- Outer ring of a motor's rotating bell. It holds the magnets and carries their flux from pole to pole.
- Datum: the motor's mounting face, heights in mm.
- Fourteen arc magnets, outer radius 16.88, are bonded inside from 7 to 21. Each sends about 1.0 T through a face 5.9 wide.
- An aluminium cap closes the top. Its spigot is 33.86 h6, from 21 to 23, and its rim above is 37.3 across.
- Sleeved motor leads pass underneath, up to 3.5 high.
- The joint to the cap passes 0.69 N m, from -20 °C to a hot motor at 90 °C.
- Speed up to 13,500 rpm; each 0.66 g magnet then pulls outward with 22 N.
- Humid air may reach it. 12,000 a year.

Flux sets the wall. Half of each pole's flux turns each way round the ring: 1.0 T x 5.9 mm / 2 over 1.75 mm is about 1.7 T, below the 2 T or so where mild steel saturates. A 1.2 mm wall would need 2.5 T.

The bore is 33.8 mm, held to JS7 where the cap enters, which leaves 0.03 to 0.07 mm of press. At -20 °C the aluminium spigot loses 0.016 mm of that and still grips. Heat tightens the joint, so stress in the ring at 90 °C is the case to test.

The ring runs from 5 to 23 mm: 1.5 mm clear of the leads below, 2 mm past the magnets at each end, and up to the cap's rim, whose 37.3 mm it matches.

It is turned from drawn S235 tube, which wastes less than bar, with 0.2 mm chamfers and paint outside against rust.

The model, in FreeCAD:

```python
"""Flux ring."""

import FreeCAD as App
import Part
from FreeCAD import Vector

BELL_D, RING_EDGE = 37.3, 0.2
BELL_BORE = 33.8  # its wall carries the magnets' flux at under 1.7 T
BELL_AT, BELL_TOP = 5, 23


def make_ring(bore, outside, high):
    ring = Part.makeCylinder(outside / 2, high)
    return ring.cut(Part.makeCylinder(bore / 2, high))


ring = make_ring(BELL_BORE, BELL_D, BELL_TOP - BELL_AT).translated(Vector(0, 0, BELL_AT))
ring = ring.makeChamfer(RING_EDGE, [e for e in ring.Edges if isinstance(e.Curve, Part.Circle)])

result = ring
Part.show(result)
```
